In a pool robot, water rises through a flat mesh panel into the cover. This part holds the panel and seals it. Heights are from the lower edge of the cover's sealing rib.
- Sealing rib: about 208 x 384 mm, corners 35, 1.6 mm wide.
- Panel: 212 x 388 mm, corners 37, 3 mm thick with its mesh. It rests at -5.7 on ribs of the tray, which along each long side stand 85, 128 and 146 mm either way from the middle, and has 3 x 7 windows, pitch 67 x 53.9 mm.
- The tray's walls leave 224 x 400 mm.
- A guard grid lies at +7.0, backed by six cross beams at the windows' pitch.
- With the mesh blocked, suction reaches 0.1 bar.
- The panel must come off by hand for rinsing, and no loose seal may be needed.
- 30,000 a year.

Suction pushes the panel upward, so the carrier goes on top of it and the flow presses the two together. Polypropylene floats: the 2.5 mm plate lies 0.2 mm under the sealing rib at rest, rises and is sucked tight, so no gasket is needed. Its outline of 222.8 x 398.8 mm leaves 0.6 mm to the tray.

When the mesh blocks, a strip of 54 x 200 mm at 0.1 bar carries 108 N. The plate can't span that, so six ribs, 6.6 mm high, stand between the windows; after 0.4 mm of sag they lean on the grid right under the beams.

Six hooks hold the panel by 0.6 mm. They reach 2.4 mm below it, between the tray's ribs. Each stands on a bar 1.5 mm wide and 46 mm long between two slots, which twists and bends to let go. The slots lie outside the sealing rib, so they leak nothing. Four notches let fingers reach the panel's edge. It is one injection moulding; the core reaches the barbs through the slots.

The model, in CadQuery:

```python
"""Filter carrier. Drawn upside down: the panel hangs under it, so that the flow presses the two together.
z = 0 is the plate's sealing face, at rest 0.2 under the lower edge of the cover's sealing rib, and z grows downward."""

import cadquery as cq

RIB_DRAFT, SHUT_DRAFT = 0.6, 3.5
BODY_W, BODY_L, BODY_R = 230, 406, 46
CARRIER_INSET = 3.6
CARRIER_T = 2.5
CARRIER_RIB = 6.6
MESH_T = 0.5
PANEL_T = 2.5
PANEL_W, PANEL_L, PANEL_R, PANEL_RIM, PANEL_BAR, PANEL_CELLS = 212, 388, 37, 8, 5, (3, 7)
PANEL_HOOK_Y, PANEL_HOOK_W, PANEL_SPRING_L, PANEL_NOTCH_Y = (-105, 0, 105), 12, 46, 52


def block(w, l, h, r=0, draft=0):
    """The outline stands at z = 0 and narrows upward."""
    outline = cq.Sketch().rect(w, l)
    if r:
        outline = outline.vertices().fillet(r).reset()
    return cq.Workplane("XY").placeSketch(outline).extrude(h, taper=draft)


PANEL_PITCH = [(size - 2 * PANEL_RIM + PANEL_BAR) / cells for size, cells in zip((PANEL_W, PANEL_L), PANEL_CELLS)]


def panel_windows(h):
    (nx, ny), (px, py) = PANEL_CELLS, PANEL_PITCH
    return (
        cq.Workplane("XY")
        .rarray(px, py, nx, ny)
        .rect(px - PANEL_BAR, py - PANEL_BAR)
        .extrude(h)
        .edges("|Z")
        .fillet(3)
        .intersect(block(PANEL_W - 2 * PANEL_RIM, PANEL_L - 2 * PANEL_RIM, h, PANEL_R - PANEL_RIM))
    )


PANEL_HOOKS = [
    cq.Location((0, 0, 0), (0, 0, 1), turn) * cq.Location((PANEL_W / 2, y, 0))
    for turn in (0, 180)
    for y in PANEL_HOOK_Y
]

inset, catch = CARRIER_INSET, CARRIER_T + MESH_T + PANEL_T
carrier = block(BODY_W - 2 * inset, BODY_L - 2 * inset, CARRIER_T, BODY_R - inset).cut(panel_windows(CARRIER_T))

skirt = (
    block(PANEL_W - 9, PANEL_L - 9, CARRIER_RIB, PANEL_R - 4.5, draft=1)
    .mirror("XY")
    .cut(block(PANEL_W - 12.5, PANEL_L - 12.5, CARRIER_RIB, PANEL_R - 6, draft=1).translate((0, 0, -CARRIER_RIB)))
)
carrier = carrier.union(skirt)

# ribs that lean on the guard grid, right under its beams, when the mesh clogs
ribs = (
    cq.Workplane("XY")
    .rarray(1, PANEL_PITCH[1], 1, PANEL_CELLS[1] - 1)
    .rect(PANEL_W - 11, 1.7)
    .extrude(CARRIER_RIB, taper=RIB_DRAFT)
    .mirror("XY")
)
carrier = carrier.union(ribs)

rim = (
    block(PANEL_W + 3.4, PANEL_L + 3.4, PANEL_T, PANEL_R + 1.7)
    .cut(block(PANEL_W + 0.6, PANEL_L + 0.6, PANEL_T, PANEL_R + 0.3))
    .cut(
        cq.Workplane("XY")
        .rarray(PANEL_W, PANEL_HOOK_Y[-1], 2, len(PANEL_HOOK_Y))
        .rect(8, PANEL_SPRING_L + 4)
        .extrude(PANEL_T)
    )
    .cut(cq.Workplane("XY").rarray(PANEL_W, 2 * PANEL_NOTCH_Y, 2, 2).rect(8, 20).extrude(PANEL_T))  # finger notches
)
carrier = carrier.union(rim.translate((0, 0, CARRIER_T)))

# each hook stands on a springy bar between two slots, which lie outside the sealing rib, on the dirty side
profile = [(0.2, 0), (1.7, 0), (1.5, catch + 2.4), (0.4, catch + 2.4), (-0.6, catch + 0.9), (-0.6, catch + 0.45), (0.2, catch - 0.15)]
hook = (
    cq.Workplane("XZ")
    .polyline(profile)
    .close()
    .extrude(PANEL_HOOK_W / 2, both=True)
    .intersect(block(10, PANEL_HOOK_W, catch + 3, draft=SHUT_DRAFT))
)
for x, w in ((-0.8, 2), (2.45, 1.5)):
    carrier = carrier.cut(
        cq.Workplane("XY")
        .rarray(PANEL_W + 2 * x, PANEL_HOOK_Y[-1], 2, len(PANEL_HOOK_Y))
        .rect(w, PANEL_SPRING_L)
        .extrude(CARRIER_T)
    )
for at in PANEL_HOOKS:
    carrier = carrier.union(cq.Workplane(obj=hook.val().moved(at)))

result = carrier
```
